The disc turns with a motor shaft and is gripped between two steel faces to hold the axis when power is off.

- Torque: at least 1.27 N m, from six springs that press with 141 N in all.
- Hub: 18 straight teeth, 24 mm over the tips and 21 mm at the roots; each is 2.3 mm wide at the root and 1.3 mm at the tip. The disc must slide on it freely, and is pushed on from the rear without a view of the teeth.
- Steel faces: one has a 27 mm bore, the other a 26 mm recess. Released, they stand 3.14 mm apart, and 0.10 to 0.18 mm of that must be free.
- Three spacers, 5 mm across, stand round the disc on a 23.5 mm radius.
- Up to 5000 rpm when released; about 110 °C; no oil.
- 20,000 a year.

Both faces can work, so torque is 2 × friction × 141 N × mean radius. The disc should therefore rub as far out as it can. The spacers' inner sides lie at 21 mm; an outside diameter of 40.8 mm stays 0.6 mm clear of them.

Only a band from 34 mm outwards touches; the middle is 0.2 mm lower on each side. The mean radius is then 18.7 mm, and a lining with friction 0.35 holds 1.85 N m. The pressure is 141 N over 399 mm², or 0.35 MPa.

I hot-press the whole disc from a phenolic friction compound, listed as bakelite, teeth included, so there is no separate lining to bond. Both bands are then faced to 3 mm, since this thickness sets the free gap; it is held to 0.015 mm.

The toothed bore has 0.1 mm of play on each flank and 0.3 mm at roots and tips. Its front edge is bevelled by 0.4 mm, which guides it on to the hub.

The model, in FreeCAD:

```python
"""Friction disc."""

import math

import FreeCAD as App
import Part
from FreeCAD import Vector

KEY_ANGLE = 270
FRICTION_T = 3
FRICTION_D, LINING_ID, LINING_STEP = 40.8, 34, 0.2  # a lining with a friction of 0.35 or more: 1.85 N m
HUB_TEETH = 18
HUB_ROOT = 10.5
HUB_TIP = 12
HUB_TOOTH = (2.3, 1.3)
HUB_PLAY = 0.1
TOOTH_LEAD = 0.4


def half_section(points):
    """The (radius, z) outline of a round piece."""
    corners = [Vector(r, 0, z) for r, z in points]
    return Part.Face(Part.makePolygon(corners + corners[:1]))


def hub_teeth(play=0, z=0, grow=0):
    """The toothed outline of the hub; with play, that of the friction disc's bore. A tooth stands at KEY_ANGLE, over the key between hub and shaft."""
    root, tip = HUB_ROOT + 3 * play + grow, HUB_TIP + 3 * play + grow
    slope = (HUB_TOOTH[0] - HUB_TOOTH[1]) / 2 / (HUB_TIP - HUB_ROOT)
    # a flank is the line y = y0 - slope * x, and starts where it meets the root circle
    y0 = HUB_TOOTH[1] / 2 + HUB_TIP * slope + play + grow
    k = 1 + slope**2
    foot = (y0 * slope + math.sqrt(k * root**2 - y0**2)) / k
    flank = [(x, y0 - slope * x) for x in (tip, foot)]
    tooth = [Vector(x, -y, z) for x, y in flank[::-1]] + [Vector(x, y, z) for x, y in flank]

    pitch = 360 / HUB_TEETH
    edges = []
    for i in range(HUB_TEETH):
        turn = App.Rotation(Vector(0, 0, 1), KEY_ANGLE + i * pitch)
        half_turn = App.Rotation(Vector(0, 0, 1), KEY_ANGLE + (i + 0.5) * pitch)
        next_turn = App.Rotation(Vector(0, 0, 1), KEY_ANGLE + (i + 1) * pitch)
        points = [turn.multVec(p) for p in tooth]
        edges += [Part.LineSegment(a, b).toShape() for a, b in zip(points, points[1:])]
        edges.append(Part.Arc(points[-1], half_turn.multVec(Vector(root, 0, z)), next_turn.multVec(tooth[0])).toShape())
    return Part.Wire(edges)


disc = half_section([(0, LINING_STEP), (LINING_ID / 2 - 0.5, LINING_STEP), (LINING_ID / 2, 0), (FRICTION_D / 2, 0), (FRICTION_D / 2, FRICTION_T),
                     (LINING_ID / 2, FRICTION_T), (LINING_ID / 2 - 0.5, FRICTION_T - LINING_STEP), (0, FRICTION_T - LINING_STEP)]
                    ).revolve(Vector(0, 0, 0), Vector(0, 0, 1), 360)
disc = disc.cut(Part.Face(hub_teeth(HUB_PLAY)).extrude(Vector(0, 0, FRICTION_T)))
disc = disc.cut(Part.makeLoft([hub_teeth(HUB_PLAY, LINING_STEP, TOOTH_LEAD), hub_teeth(HUB_PLAY, LINING_STEP + TOOTH_LEAD)], True, True))

result = disc
Part.show(result)
```
